This plate closes the rear of a small warehouse vehicle's welded frame and carries its charging contacts. Sizes are from the middle of its foot, which stands on the base plate. The side frames butt against it at 150 to 154 mm each side, 65 to 102 mm up, and two castor seats at 119 to 156 mm, 57 to 65 mm up. The contact block is 88 mm wide, from 26 to 68 mm up, with M3 screws at ±36, 47 up and two leads leaving at ±6, 59 up. An outer panel is held by M3 screws at (±112, 33) and (±148, 121). A bumper cable in a grommet for a 12 mm hole passes at 88 mm to one side, 9.5 up. Behind the plate lie fuses and battery plugs that a hand must reach. The vehicle docks at 0.1 m/s, indoors; 400 a year are needed.

The plate has to tie the frame together and still let a hand through, so I make it a frame around one large opening. It is laser cut from 3 mm S235, which welds to its neighbours and takes the M3 threads directly.

It is 320 mm wide and 130 mm high, which covers both side frames' webs and the upper panel screws. The opening is an upside-down U: two legs 54 mm wide, joined above. Between them stands a tongue 96 mm wide and 48 mm high, its top 76 mm above the foot, which backs the whole contact block. A 28 × 18 mm slot in the tongue passes the block's two leads.

Below the opening 28 mm of plate remains along the base weld, with the grommet hole in it. I cut that hole on both sides, so the cable can pass at either. The opening's corners have radii of 6 and 8 mm. The laser leaves the edges of opening and slot sharp, where they can cut a hand or chafe the leads. I therefore have them broken by 0.3 mm on both faces, before the plate is welded in.

The model, in build123d:

```python
"""Tail plate, drawn flat: x across the vehicle, y up from the ground. Its foot lies at y = 28, so heights here are 28 more than those from the foot."""

from build123d import *

ADD = Mode.ADD
CUT = Mode.SUBTRACT
FAR = 600
DOCK_Z = (54, 96)
NOSE_SCREWS = [(86, 61), (-86, 61), (148, 149), (-148, 149)]
TAIL_SCREWS = [(112, 61), (-112, 61), *NOSE_SCREWS[2:]]
EDGE_LEAD = (88, 37.5)
BASE_Z = 25
BASE_T = 3
FLOOR = BASE_Z + BASE_T
END_T = 3
END_W = 160
END_TOP = 158
EDGE_BREAK = 0.3  # on the cut edges that a hand or a lead meets


def around(centre, spots):
    return [(centre[0] + x, centre[1] + y) for x, y in spots]


def mirrored(half):
    """A whole outline from its right half."""
    return half + [(-p[0], *p[1:]) for p in reversed(half)]


def outline(points, plane=Plane.XY):
    """A polygon; a third number rounds that corner."""
    with BuildSketch(plane) as sketch:
        flat = [p[:2] for p in points]
        area = sum(a[0] * b[1] - a[1] * b[0] for a, b in zip(flat, flat[1:] + flat[:1]))
        Polygon(*(flat if area > 0 else flat[::-1]), align=None)
        for radius in sorted({p[2] for p in points if len(p) > 2}):
            spots = [Vector(p[:2]) for p in points if p[2:] == (radius,)]
            fillet([v for v in sketch.vertices() if any((Vector(v) - s).length < 1e-6 for s in spots)], radius)
    return sketch.sketch


def rect(u0, u1, v0, v1, *radius):
    return [(u0, v0, *radius), (u1, v0, *radius), (u1, v1, *radius), (u0, v1, *radius)]


def prism(points, plane, length, mode=ADD):
    extrude(outline(points, plane), length, dir=plane.z_dir, mode=mode)


def rods(diameter, spots, start, end, plane=Plane.XY, mode=ADD, end_diameter=None):
    """Cylinders or cones square to the plane, between two heights over it."""
    with Locations(*[plane.location * Pos(u, v, (start + end) / 2) for u, v in spots]):
        if end_diameter is None:
            Cylinder(diameter / 2, end - start, mode=mode)
        else:
            Cone(diameter / 2, end_diameter / 2, end - start, mode=mode)


def holes(diameter, spots, start=-FAR, end=FAR, plane=Plane.XY, end_diameter=None):
    rods(diameter, spots, start, end, plane, CUT, end_diameter)


def pair(x, centre=(0, 0)):
    return around(centre, [(x, 0), (-x, 0)])


DOCK_SCREWS = pair(36, (0, sum(DOCK_Z) / 2))


def end_plate():
    prism([(-END_W, FLOOR), (END_W, FLOOR), (END_W, END_TOP, 5), (-END_W, END_TOP, 5)], Plane.XY, END_T)
    holes(12, pair(EDGE_LEAD[0], (0, EDGE_LEAD[1])))


with BuildPart() as part:
    end_plate()
    prism(mirrored([(48, 104, 6), (48, 56, 8), (102, 56, 8), (102, END_TOP - 12, 8)]), Plane.XY, END_T, CUT)  # a hand reaches fuses and plugs
    prism(rect(-14, 14, DOCK_Z[1] - 18, DOCK_Z[1], 4), Plane.XY, END_T, CUT)
    rims = part.edges().filter_by_position(Axis.X, -110, 110).filter_by_position(Axis.Y, 50, 150).group_by(Axis.Z)  # opening and slot only
    chamfer(rims[0] + rims[-1], EDGE_BREAK)  # on both faces
    holes(3, DOCK_SCREWS + TAIL_SCREWS)

result = part.part
```
